- This is the fixed rail on the right of a 1U sliding shelf, bolted to the front post.
- Datum: x = 0 on its outer face, positive outward; y = 0 at the post's face; z = 0 at mid-unit.
- Post: screws of M5 to M6 at x = 13.55, z = ±15.875. Panel edge at x = 22.3, height 43.6.
- Moving channel around it: web face at x = −9.5, flanges' inner faces at z = ±19, their tips at x = 3.5. Drawn out, it passes the ear. A 6.8 mm bearing stack with 0.2 mm clearance fills the gap, on M4 countersunk screws at (y, z) = (20, −7.5) and (340, 7.5).
- Passing bearings sweep z = ±13.3 inward of x = −7.5.
- Rear bracket: M4 clinch studs at y = 512.4 and 588.6, z = 0; alternative screws at 369 and 445.
- Cable-arm pin, 4 mm: x = −12, y = 618, top leaning 1° inward. The arm normally hangs on the left rail; this one takes it when the shelf is mounted upside down. In this datum the link's seat is then z = −13.5, its lower flange's underside 11, and the pin's cross hole starts at 17.3.
- Loads: 210 N down at the front bearing, 95 N up at the rear; 125 N sideways, 477 mm ahead of the post.
- 3,000 a year.

The bearing stack and its clearance leave 2.5 mm for the web. I use S355 for the side load, laser-cut, folded and zinc-plated.

The body is a channel 35 mm high, 1.5 mm clear of the moving flanges above and below. Its 8.6 mm lips stiffen it sideways, stop 0.9 mm short of the moving web and lie outside the path of the passing bearings.

At the front, a 26 mm high neck bends outward into the ear. The ear widens to 43.6 mm only 2.5 mm past the bend. Its 8 × 6.6 mm slots take every screw size.

At the rear, the web runs on as an 18.5 mm high neck to two inward lugs, each 18 mm wide. They serve with the shelf upside down: the one at −13.5 to −11 is then uppermost and is the link's seat, on its z = −13.5 face; the one at 13.5 to 16 steadies the pin. Gaps between lips, neck and lugs let each bend form separately.

The 4.1 mm pin holes are drilled in line at 1° after bending. The bearing screws sink flush.

The part in CadQuery (millimetres):

```python
"""Right outer member. x = 0 is the web's outer face."""

import cadquery as cq

PANEL_W, PANEL_H = 482.6, 43.6
RACK_HOLE_X = 465.1 / 2
RACK_HOLE_Z = 31.75 / 2  # from the middle of a unit
T, BEND_R = 2.5, 2  # sheet of tray, slide members and brackets; their S355 is the cold-forming S355MC
CORNER_R = 5
LAP = 0.5  # the section of a bend runs so far into the flats beside it
STAGE = 254  # travel of each of the two stages
LEVEL = 7.5  # slots above and below the middle; drawn out, the front washers bear on the band between them
TRAY_RIDERS = [(297, LEVEL), (571, -7)]  # y, z; the rear one stands clear of the wall's bend
PARKED = 43  # shut and right out, a tray rider stands so far from the outer rider whose spring holds it
OUTER_RIDERS = [(TRAY_RIDERS[1][0] - 2 * STAGE - PARKED, -LEVEL), (TRAY_RIDERS[0][0] + PARKED, LEVEL)]
THREAD = 4
SCREW_HOLE = 5
SINK_D = 8.4
OUTER_X, OUTER_Y = 219, (4, 602)  # the bracket nuts pass an opening of 450 (EIA-310)
OUTER_Z, OUTER_LIP = 17.5, 8.6
NECK_Z = OUTER_Z - T - BEND_R  # half the height of the bend behind a front ear
EAR_SLOT, EAR_LAND, EAR_R = (8, 6.6), 2.5, 1.25  # for 10-32, M5, 12-24 and M6 rack screws; the ear widens a land past its bend
CLAMP_Y = (512.4, 588.6)
SPARE_Y = (369, 445)  # holes for screws, in shallow and two-post racks
PIN_HOLE = 4.1  # drilled in line after bending
REAR_PIN = (-207, 618)
TAB_END = 6
LUG_W, LUG_RELIEF = 18, 1
LUG_Z = (-13.5, 16)  # with the shelf upside down, a lug lies under each flange of the arm's link, which hangs on the one at -13.5
HOLE_TILT = 1


def channel(width, y, z):
    """A bent channel with its web's outer face at x = 0, open towards -x; y and z are its limits."""
    inside = (
        cq.Workplane(origin=(-width, y[0], z[0] + T))
        .box(width - T, y[1] - y[0], z[1] - z[0] - 2 * T, centered=False)
        .edges("|Y and >X")
        .fillet(BEND_R)
    )
    return (
        cq.Workplane(origin=(-width, y[0], z[0]))
        .box(width, y[1] - y[0], z[1] - z[0], centered=False)
        .edges("|Y and >X")
        .fillet(BEND_R + T)
        .cut(inside)
    )


def ear(root, neck):
    """A rack ear (EIA-310, 1U) whose bend ends at root; x runs outward from the outer member's face."""
    half = [
        (root, neck),
        (root + EAR_LAND, neck),
        (root + EAR_LAND, PANEL_H / 2),
        (PANEL_W / 2 - OUTER_X, PANEL_H / 2),
    ]
    slots = (
        cq.Workplane("XZ", origin=(RACK_HOLE_X - OUTER_X, 0, 0))
        .rarray(1, 2 * RACK_HOLE_Z, 1, 2)
        .slot2D(*EAR_SLOT)
        .extrude(T)
    )
    return (
        cq.Workplane("XZ")
        .polyline([(x, -z) for x, z in half] + half[::-1])
        .close()
        .extrude(T)
        .edges("|Y")
        .filter(lambda e: e.Center().x > root + 1 and abs(e.Center().z) < neck + 1)
        .fillet(EAR_R)
        .edges("|Y")
        .edges(">Z or <Z")
        .fillet(CORNER_R)
        .cut(slots)
    )


pin_x = -REAR_PIN[0] - OUTER_X

pin_hole = (
    cq.Workplane(origin=(pin_x, REAR_PIN[1], 0))
    .transformed(rotate=(0, -HOLE_TILT, 0))
    .circle(PIN_HOLE / 2)
    .extrude(PANEL_H, both=True)
)
lugs = (
    channel(TAB_END - pin_x, (REAR_PIN[1] - LUG_W / 2, REAR_PIN[1] + LUG_W / 2), LUG_Z)
    .edges("|Z")
    .edges("<X")
    .fillet(CORNER_R)
    .cut(pin_hole)
)

web = cq.Workplane(origin=(-T, OUTER_Y[1], LUG_Z[0] + T + BEND_R + LUG_RELIEF)).box(
    T,
    REAR_PIN[1] - OUTER_Y[1],
    LUG_Z[1] - LUG_Z[0] - 2 * (T + BEND_R + LUG_RELIEF),
    centered=False,
)

front_bend = (
    cq.Workplane("XY")
    .moveTo(-T, OUTER_Y[0])
    .lineTo(-T, BEND_R)
    .tangentArcPoint((BEND_R, -T), relative=False)
    .lineTo(BEND_R + LAP, -T)
    .lineTo(BEND_R + LAP, 0)
    .lineTo(BEND_R, 0)
    .tangentArcPoint((0, BEND_R), relative=False)
    .lineTo(0, OUTER_Y[0])
    .close()
    .extrude(NECK_Z, both=True)
)

outer = (
    channel(OUTER_LIP, OUTER_Y, (-OUTER_Z, OUTER_Z))
    .union(web)
    .union(lugs)
    .union(front_bend)
    .union(ear(BEND_R, NECK_Z))
)

outer = (
    outer.copyWorkplane(cq.Workplane("YZ"))
    .pushPoints(OUTER_RIDERS)
    .cskHole(SCREW_HOLE, SINK_D, 90, depth=T)
    .pushPoints([(y, 0) for y in CLAMP_Y])
    .hole(THREAD, T)
    .pushPoints([(y, 0) for y in SPARE_Y])
    .hole(SCREW_HOLE, T)
)

result = outer
```
